Front half of a litter globe that turns on rollers; a cat enters through it. 30,000 a year.

Datum: globe axis and joint plane; angles from the right, anticlockwise seen from the front.
- Rear half: radius 229.5 at the joint, with a recess 6.4 deep from radius 226 out to 227.7 for a lap and a foam strip; keys 10.2 wide at 35° and 110°.
- Four C-clips at 45°, 135°, 225° and 315° grip 13 mm from the joint, at radius 233.5.
- Two rollers, 14 wide, 75 in front of the joint, running at radius 227.7; 120 N each.
- Entry ring: tube radius 148, flat 114 below the axis; its barbs grip 3.5 mm, 196 in front.
- Half the waste port: 140 round the globe, 64 long, at 74°.
- Inside: pocket wall edge at x = -20; liner rim 132 below the axis; sieve through x = -173.5, z = 17, skewed 17°, leaning 8°.
- The cradle's radius is 238 at the joint and 230 at 72 in front. Urine, showers.

The roller tracks must stay round and the half must leave a mould, so this is ABS, injection moulded, 3.5 mm thick and open at its largest diameter. Everything inside draws toward the joint.

A tongue 5 mm long and 1.6 mm thick laps into the rear half and presses the foam. Two notches take the keys and fix the angle. Lugs with a small bead hold the clips.

The track is a band at radius 227.7 with 0.6° of draft. It begins 65.5 mm from the joint, just beyond the port's end at 64 mm, so the rollers never cross the hole.

The entry is round, but the wall stays up to 114 mm below the axis. That flat keeps the entry ring from turning.

Inside, a rib laps the pocket wall's edge, a ledge presses 0.6 mm into the liner's rim, and two stops lap the sieve's front edge. None of them needs a slide.

The rib and the ledge must be thin at the track, or they leave sink marks across it. Starting at 1.4 mm at the joint, with 0.5° of draft a side, they would be 2.8 mm at the track and over 4 mm at the shoulder, more than the wall. So they start at 1 mm, and their backs have only 0.25°, on a polished core. The faces that meet the pocket wall and the liner keep 0.5°, because those parts lean with them. The rib and the ledge are then 2.1 mm at the track, 60% of the wall. Within a radius of 210 mm the core can reach behind them, and their backs are cut down to 2.4 mm or less. Between there and the track they still reach 2.7 mm, 77% of the wall, so sink marks are likely to show on the shoulder, but no roller runs there.

The model, in FreeCAD:

```python
"""Front shell."""

import FreeCAD as App
import Part
from FreeCAD import Vector
from math import asin, cos, degrees, radians, sin, sqrt, tan

WALL, RIB, DRAFT = 3.5, 2.0, 0.6
FORWARD = Vector(0, -1, 0)
BACK = Vector(0, 1, 0)
SIDES = (1, -1)
GLOBE_R, SEAM_SLOPE = 229.5, 1.5
SHOULDER_R, SHOULDER_CENTRE = 193, (35, 55)
FACE_Y, FACE_R, FACE_SLOPE, FACE_FILLET = -196, 153, 3, 10
LAP = 5
PORT, PORT_ANGLE = (140, 128), 74  # its size round the globe and along it, both halves together; the angle of its middle
KEY_ANGLES, LUG_ANGLES = (35, 110), (45, 135, 225, 315)
LUG_R, LUG_LONG, LUG_WIDE, LUG_BEAD = 233.5, 13, 22, 0.8
NECK_R = 148.3
SILL_Z = -111
APRON_Z = SILL_Z - 3  # the shell rises behind the sill and clocks the entry ring
LINER_Z = -132
BEAD_SQUEEZE = 0.6
FENCE_T, FENCE_DRAFT, FENCE_HIGH, FENCE_END_R, LEDGE_WIDE = 1, 0.5, 9, 210, 7
FENCE_BACK_DRAFT = 0.25  # on a polished core; keeps the ribs thin at the track
SIEVE_X = -173.5
SIEVE_TOP = 17
SIEVE_SKEW = 17
SIEVE_LEAN = 8
SIEVE_STOPS = [(-207, -150, 13, 16), (-200, -112, -95, 10)]
POCKET_X = -20
POCKET_SCREWS = [(-27, 97), (-27, 145)]
TRACK_R, ROLLER_Y = 227.7, 75
ROLLER_WIDE = 18
TREAD_WIDE = 14
END_PLAY = 0.5

ORIGIN = Vector(0, 0, 0)
CENTRE = Vector(SHOULDER_CENTRE[0], -SHOULDER_CENTRE[1], 0)  # of the front shoulder's arc


def slab(point, way, x, z, length, draft=DRAFT):
    """A block that stands on point and runs forward or back, and narrows by its draft, or widens if that is negative."""
    lost = length * tan(radians(draft))
    block = Part.makeWedge(-x / 2, 0, -z / 2, lost - z / 2, lost - x / 2,
                           x / 2, length, z / 2, z / 2 - lost, x / 2 - lost)
    if way.y < 0:
        block.rotate(ORIGIN, Vector(0, 0, 1), 180)
    block.translate(Vector(*point))
    return block


def outline(points):
    """A closed polygon in the XY plane."""
    return Part.makePolygon([Vector(x, y, 0) for x, y in points + points[:1]])


def prism(points, low, length):
    """An outline extruded along z from low."""
    body = Part.Face(outline(points)).extrude(Vector(0, 0, length))
    body.translate(Vector(0, 0, low))
    return body


def turned(edges):
    """A body of revolution about Y from the edges of its (radius, y) outline."""
    return Part.Face(Part.Wire(edges)).revolve(ORIGIN, Vector(0, 1, 0), 360)


def round_y(shape, angle):
    return shape.rotated(ORIGIN, Vector(0, 1, 0), angle)


def above(point, normal):
    """The room on the side of a plane that its normal points to."""
    room = Part.makeBox(800, 800, 400, Vector(-400, -400, 0))
    place = App.Placement(point, App.Rotation(Vector(0, 0, 1), normal))
    return room.transformed(place.toMatrix())


def arc(start, end, centre):
    """The short arc from start to end."""
    way = ((start - centre) + (end - centre)).normalize()
    return Part.Arc(start, centre + way * (start - centre).Length, end).toShape()


def leave(start, way, r):
    """Where a line from start along the unit vector way leaves the circle of radius r round the shoulder's centre."""
    s = start - CENTRE
    b = s.dot(way)
    return start + way * (sqrt(b * b - s.dot(s) + r * r) - b)


def shoulder(angle, side, grow):
    r = SHOULDER_R + grow
    return Vector(SHOULDER_CENTRE[0] + r * cos(radians(angle)), side * (SHOULDER_CENTRE[1] + r * sin(radians(angle))), 0)


def track(grow=0.0):
    """The section of the band that runs on the rollers. It leaves the shell flush, and ends within the tread at either end of the globe's play."""
    r, slope = TRACK_R + grow, tan(radians(DRAFT))
    start, end = -ROLLER_WIDE / 2 - END_PLAY, TREAD_WIDE / 2 - 2 * END_PLAY + grow / 2
    return [Vector(x, -(ROLLER_Y + y), 0) for x, y in ((r - start * slope, start), (r - end * slope, end), (r - 3, end + 2.5), (r - 3, start))]


def half_section(grow=0.0, banded=False):
    """The edges of the globe's outline (r, y) from the seam round the front to the axis, grown by grow, with the track if banded."""
    r, flat = SHOULDER_R + grow, FACE_Y - grow
    end = degrees(asin((-flat - FACE_SLOPE - SHOULDER_CENTRE[1]) / r))
    rim = Vector(FACE_R, flat, 0)

    # the fillet between the shoulder and the sloping edge of the face
    fillet_r = max(FACE_FILLET + grow, 1)
    along = (shoulder(end, -1, grow) - rim).normalize()
    inward = Vector(-along.y, along.x, 0) * fillet_r
    middle = leave(rim + inward, along, r - fillet_r)
    foot = middle - inward
    toe = CENTRE + (middle - CENTRE).normalize() * r

    top = shoulder(SEAM_SLOPE, -1, grow)
    edges = [Part.makeLine(Vector(GLOBE_R + grow, 0, 0), top)]
    if banded:
        a, b, c, d = track(grow)
        off = leave(d, Vector(1, 0, 0), r)
        on = leave(c, (b - c).normalize(), r)
        edges += [arc(top, off, CENTRE), Part.makeLine(off, a), Part.makeLine(a, b), Part.makeLine(b, on)]
        top = on
    edges += [arc(top, toe, CENTRE), arc(toe, foot, middle), Part.makeLine(foot, rim), Part.makeLine(rim, Vector(0, flat, 0))]
    return edges


def barrel(grow=0.0):
    """The front of the globe, solid, and on past the seam to the back shoulder."""
    top = shoulder(SEAM_SLOPE, 1, grow)
    close = Part.makePolygon([Vector(0, FACE_Y - grow, 0), Vector(0, top.y, 0), top, Vector(GLOBE_R + grow, 0, 0)])
    return turned(half_section(grow) + close.Edges)


def port():
    """The waste port, widest at the seam."""
    wide, long = PORT[0] / 2, PORT[1] / 2
    hole = prism([(wide, 0), (wide - 2, long), (2 - wide, long), (-wide, 0), (2 - wide, -long), (wide - 2, -long)], GLOBE_R - 40, 50)
    corners = [e for e in hole.Edges if abs(e.CenterOfMass.y) > long - 1 and abs(e.CenterOfMass.x) > wide - 5]
    return round_y(hole.makeFillet(25, corners), 90 - PORT_ANGLE)


def lugs():
    """What the globe latches grip: a pad with a bead along its outer edge, between two cheeks."""
    lug = prism([(r, -y) for r, y in ((GLOBE_R - 1.2, 0), (LUG_R, 0), (LUG_R - 0.1, LUG_LONG), (LUG_R - 0.7, LUG_LONG + LUG_BEAD),
                                      (LUG_R - 1.5, LUG_LONG + LUG_BEAD), (LUG_R - 1.5, LUG_LONG), (GLOBE_R - 1.2, LUG_LONG))],
                -LUG_WIDE / 2, LUG_WIDE)
    cheeks = [slab((GLOBE_R + 2.1, 0, s * (LUG_WIDE / 2 - 0.7)), FORWARD, 7, 2, LUG_LONG + LUG_BEAD + 1) for s in SIDES]
    lug = lug.multiFuse(cheeks).removeSplitter()
    lug = lug.cut(slab((GLOBE_R + 1.2, 0, 0), FORWARD, 2.2, LUG_WIDE - 4, LUG_LONG - 2))
    return [round_y(lug, -a) for a in LUG_ANGLES]


def fence(x, high):
    """A rib round the inside of the shell, with its face toward -x; its back is thinned on the end wall and the shoulder."""
    face = x - 300 * tan(radians(FENCE_DRAFT))
    rear = x + FENCE_T + 300 * tan(radians(FENCE_BACK_DRAFT))
    rib = prism([(x, LAP), (face, LAP - 300), (rear, LAP - 300), (x + FENCE_T, LAP)], -300, 600)
    rib = rib.common(barrel(-1)).cut(barrel(-WALL - high))
    back = x - abs(FACE_Y - LAP) * tan(radians(FENCE_DRAFT)) + RIB + 0.4
    return rib.cut(slab((back + 5, FACE_Y, 0), BACK, 10, 2 * sqrt(FENCE_END_R ** 2 - x ** 2), 105, -FENCE_BACK_DRAFT))


def fences():
    """The shell's share of the rib that laps the pocket wall's edge, and of the ledge that covers and squeezes the liner's bead."""
    rib = fence(POCKET_X, FENCE_HIGH)
    rib = rib.common(above(Vector(0, 0, POCKET_SCREWS[0][1] - 15), Vector(0, -tan(radians(DRAFT)), 1)))
    ledge = round_y(fence(LINER_Z - BEAD_SQUEEZE, LEDGE_WIDE), -90)
    return [rib, ledge]


def stops():
    """Stops that lap the sieve's front edge."""
    normal = Vector(1, -tan(radians(SIEVE_SKEW)), -tan(radians(SIEVE_LEAN))).normalize()
    room = above(Vector(SIEVE_X, 0, SIEVE_TOP) + normal * 0.2, normal)
    globe = barrel(-1)
    return [slab((x, y, z), BACK, wide, 3.2, 80).common(room).common(globe) for x, y, z, wide in SIEVE_STOPS]


inner = GLOBE_R - WALL
axis_edge = Part.makeLine(Vector(0, FACE_Y, 0), Vector(0, FACE_Y + WALL, 0))
tongue = Part.makePolygon([Vector(inner, 0, 0), Vector(inner + 0.1, LAP, 0), Vector(inner + 2, LAP, 0), Vector(inner + 2, 0, 0), Vector(GLOBE_R, 0, 0)])
shell = turned(half_section(0, True) + [axis_edge] + half_section(-WALL, True)[::-1] + tongue.Edges)
shell = shell.multiFuse(stops() + lugs() + fences()).removeSplitter()

# the tongue and its lead-in
shell = shell.cut(turned(outline([(inner + 1.6, 0), (inner + 1.5, LAP - 0.8), (inner + 1.1, LAP + 0.1), (GLOBE_R, LAP + 0.1), (GLOBE_R, 0)]).Edges))

# the entry
entry_r, entry_deep = NECK_R - 0.05, WALL + FENCE_HIGH + 2
entry = Part.makeCone(entry_r, entry_r + entry_deep * tan(radians(1)), entry_deep, Vector(0, FACE_Y - 1, 0), BACK)
shell = shell.cut(entry.common(above(Vector(0, FACE_Y, APRON_Z), Vector(0, tan(radians(1)), 1))))

shell = shell.cut(port())
for a in KEY_ANGLES:
    shell = shell.cut(round_y(slab((inner, 0, 0), BACK, 6, 10.4, LAP + 1, -8), -a))

result = shell.removeSplitter()
Part.show(result)
```
